Please design the removable front of a grinding-wheel guard. Owners take it off to change wheels, so two 2.9 mm tapping screws hold it.

Origin at the wheel's centre, z outward along the spindle, y up. The fixed guard ends at z = 5 with a rim 59.5 mm in radius; its screw bosses are at (−53, 35) and (62.5, 10.5). A hollow hand grip beside the rim, reaching to about (−54, 57), is open at z = 5 and needs closing. The wheel is 108 mm across; the shaft's end stands at z = 11. Below, the chain and the user's view need an opening 46 mm wide at y = −26.5, widening downward to 104. A clear shield, 1.8 mm thick, hangs inside at (−29.5, −22.5) and (−41, −30), its outer face at z = 7. Sparks, dust, knocks. 50,000 a year.

The shaft's end sets the height: 11 mm, plus 2 of clearance and a 2 mm wall, puts the crown at 15. From there the face curves down to the rim, so it is a shallow dish rather than a flat lid.

It is moulded in PA6-GF30, which stands knocks at this wall, and parts at the seam with the fixed guard. The opening has a lip standing inward round its edge, which stiffens it where the rim is cut away.

Two bosses reach down to the shield's seat, each ending in a 2.5 mm stud. The studs are melted over the shield, so both come off together and no small screws get lost.

Lugs flare from the rim round the two screws, with recessed heads on 2.5 mm of material. A 4 mm deep tab closes the hollow grip, so the grip's core can be drawn from this side and needs no separate lid.

CAD program (OpenSCAD, mm):

```openscad
// Wheel cover.

$fn = 96;
eps = 0.01;

GUARD_R = 59.5;
GUARD_SEAM = 5;
GRIP = [[-35, 0, 0], [-22, 20, 0], [-36, 36, 10], [-42, 57.5, 4], [-54.5, 55.5, 5]];
COVER_SCREWS = [[-53, 35], [62.5, 10.5]];
COVER_WALL = 2;
COVER_CROWN = 15;
COVER_SEAT = 7.5;
WINDOW = [[-52, -56], [-52, -70], [52, -70], [52, -56], [23, -26.5, 3], [-23, -26.5, 3]];
WINDOW_LIP = 1.5;
SHIELD_T = 1.8;
SHIELD_SEAT = 7;
SHIELD_STUDS = [[-29.5, -22.5], [-41, -30]];
STUD_D = 2.5;
STUD_HEAD = [4.5, 0.8];  // diameter, height

function unit(v) = v / norm(v);
function xy(c) = [c.x, c.y];
function arc(centre, r, from, to, steps = 12) =
    [for (i = [0:steps]) let (a = from + (to - from) * i / steps) centre + r * [cos(a), sin(a)]];

// The corner b between a and c, rounded by r.
function round_corner(a, b, c, r) =
    let (
        u = unit(a - b),
        v = unit(c - b),
        half = acos(u * v) / 2,
        m = unit(u + v),
        middle = atan2(-m.y, -m.x)
    )
    arc(b + m * r / sin(half), r, middle - 90 + half, middle + 90 - half);

// A convex polygon from [x, y] or [x, y, radius], counterclockwise.
module outline(corners) {
    n = len(corners);
    polygon([
        for (i = [0:n - 1])
            let (c = corners[i], r = len(c) == 3 ? c[2] : 0)
            each r > 0
                ? round_corner(xy(corners[(i + n - 1) % n]), xy(c), xy(corners[(i + 1) % n]), r)
                : [xy(c)]
    ]);
}

// The convex outline extruded from start to end, narrowing by the draft angle,
// with the edge at its end rounded by fillet.
module prism(start, end, angle = 0, fillet = 0) {
    steps = fillet > 0 ? 8 : 0;
    inset = (end - start - fillet) * tan(angle) + fillet / cos(angle);
    hull() {
        translate([0, 0, start]) linear_extrude(eps) children();
        for (i = [0:steps]) {
            a = steps > 0 ? angle + (90 - angle) * i / steps : 90;
            translate([0, 0, end - fillet + fillet * sin(a) - eps])
                linear_extrude(eps)
                    offset(delta = fillet * cos(a) - inset) children();
        }
    }
}

module discs(d, points, start, end, angle = 0) {
    h = end - start;
    for (p = points)
        translate([p.x, p.y, start])
            cylinder(h = h, d1 = d, d2 = d - 2 * h * tan(angle));
}

// Round a screw of the wheel cover, flaring into the rim.
module lug(at) {
    tip = norm(at) + 5;
    rotate(atan2(at.y, at.x))
        prism(GUARD_SEAM, GUARD_SEAM + 4.5, 2, fillet = 1)
            outline([[GUARD_R - 5, -7.5], [tip, -3.5, 4], [tip, 3.5, 4], [GUARD_R - 5, 7.5]]);
}

// The domed body of the cover; below lengthens its wall past the seam.
module cover_form(inset, below = 0) {
    r = GUARD_R - inset;
    crown = COVER_CROWN - inset;
    x = r - 0.3;
    drop = 4.5;
    dome = (x^2 + drop^2) / (2 * drop);  // radius of the arc that is level at the crown
    dome_centre = [0, crown - dome];

    // The rounding touches the leaning wall and the dome.
    fillet = 4 - inset;
    lean = atan((r - x) / (crown - drop - GUARD_SEAM));
    normal = [cos(lean), sin(lean)];
    along = [-sin(lean), cos(lean)];
    k = ([r, GUARD_SEAM] - dome_centre) * normal - fillet;
    centre = dome_centre + k * normal + sqrt((dome - fillet)^2 - k^2) * along;
    touch = atan2(centre.y - dome_centre.y, centre.x);

    rotate_extrude($fn = 180)
        polygon(concat(
            [[0, GUARD_SEAM - below], [r + below * tan(lean), GUARD_SEAM - below]],
            arc(centre, fillet, lean, touch, 10),
            [for (i = [11:-1:0])
                let (a = 90 - (90 - touch) * i / 12)
                dome_centre + dome * [cos(a), sin(a)]]
        ));
}

module shell() {
    difference() {
        union() {
            cover_form(0);
            // lid of the grip; its corner GRIP[1] lies within the cover
            prism(GUARD_SEAM, GUARD_SEAM + 4, 2, fillet = 1.5)
                outline([for (i = [0, 2, 3, 4]) GRIP[i]]);
            for (at = COVER_SCREWS) lug(at);
        }
        cover_form(COVER_WALL, below = 1);
    }
}

module studs() {
    head_d = STUD_HEAD[0];
    head_height = STUD_HEAD[1];
    back = SHIELD_SEAT - SHIELD_T;
    // The heads are drawn as melted down behind the shield; the studs are moulded straight, 4.4 mm long.
    discs(STUD_D, SHIELD_STUDS, back - eps, SHIELD_SEAT + eps);
    discs(head_d, SHIELD_STUDS, back - head_height, back);
}

module wheel_cover() {
    difference() {
        union() {
            shell();
            intersection() {
                union() {
                    prism(SHIELD_SEAT, COVER_CROWN, -1)
                        offset(delta = WINDOW_LIP) outline(WINDOW);
                    discs(STUD_D + 1.5, SHIELD_STUDS, SHIELD_SEAT, COVER_CROWN, -1);
                }
                cover_form(COVER_WALL / 2);
            }
            studs();
        }
        prism(GUARD_SEAM - eps, COVER_CROWN + 1, -1) outline(WINDOW);
        discs(3.2, COVER_SCREWS, GUARD_SEAM - eps, COVER_SEAT + eps);
        discs(6.2, COVER_SCREWS, COVER_SEAT, COVER_CROWN, -1);
    }
}

wheel_cover();
```
